Each end of a straight vacuum tube needs a flange that a standard clamp can pull against a centring ring. Measured from its sealing face, the clamp side follows ISO 2861 KF40 (55 mm outside, 3 mm rim, back sloping at 15°, recess 41.2 x 2.5 mm), and the square-cut end of the tube, 38.1 x 1.6 mm in stainless 304, stands 3.7 mm behind that face. The joint to the tube must hold vacuum without a crevice open to it, through bakes to 120 °C and a bending moment of 12.2 N m, on 120 flanges a year.

The standard fixes the face and the rim, which leaves the joint to the tube. I turn the flange from 304 bar, the same steel as the tube, so the two weld without filler trouble.

The back cone runs on to a total thickness of 5.1 mm. A socket 38.4 mm wide and 1.4 mm deep is sunk there; it centres the tube with 0.15 mm of play all round. Between the socket's floor and the recess stays a lip 1.2 mm thick, bored to 34.9 mm, flush with the tube's inside. A TIG weld from the vacuum side melts this lip into the tube's end, so the gap round the tube is left on the air side. An outside weld would leave that gap open to the vacuum.

The moment puts about 11 MPa of shear through the lip (12,200 / (π x 17.5² x 1.2)) and bends its root at about 90 MPa, under half of 304's yield.

The model, in OpenSCAD:

```openscad
// Flange.

$fn = 96;

eps = 0.01;

edge = 0.3;
kf_d = 55;
kf_rim = 3;
kf_slope = tan(15);
kf_recess = 41.2;
kf_recess_depth = 2.5;
flange_t = 5.1;
socket_d = 38.4;  // clears the raw tube, and leaves a lip for the inside weld
socket_floor = 3.7;
tube_d = 38.1;
tube_wall = 1.6;
tube_bore = tube_d - 2 * tube_wall;
flange_hub = kf_d - 2 * (flange_t - kf_rim) / kf_slope;

module flange() {
    difference() {
        rotate_extrude()
            polygon([
                [0, 0],
                [kf_d / 2 - edge, 0],
                [kf_d / 2, edge],
                [kf_d / 2, kf_rim],
                [flange_hub / 2, flange_t],
                [0, flange_t]
            ]);

        translate([0, 0, -eps])
            cylinder(d = kf_recess, h = kf_recess_depth + eps);

        translate([0, 0, -eps])
            cylinder(d = tube_bore, h = flange_t + 2 * eps);

        translate([0, 0, socket_floor])
            cylinder(d = socket_d, h = flange_t - socket_floor + eps);
    }
}

flange();
```
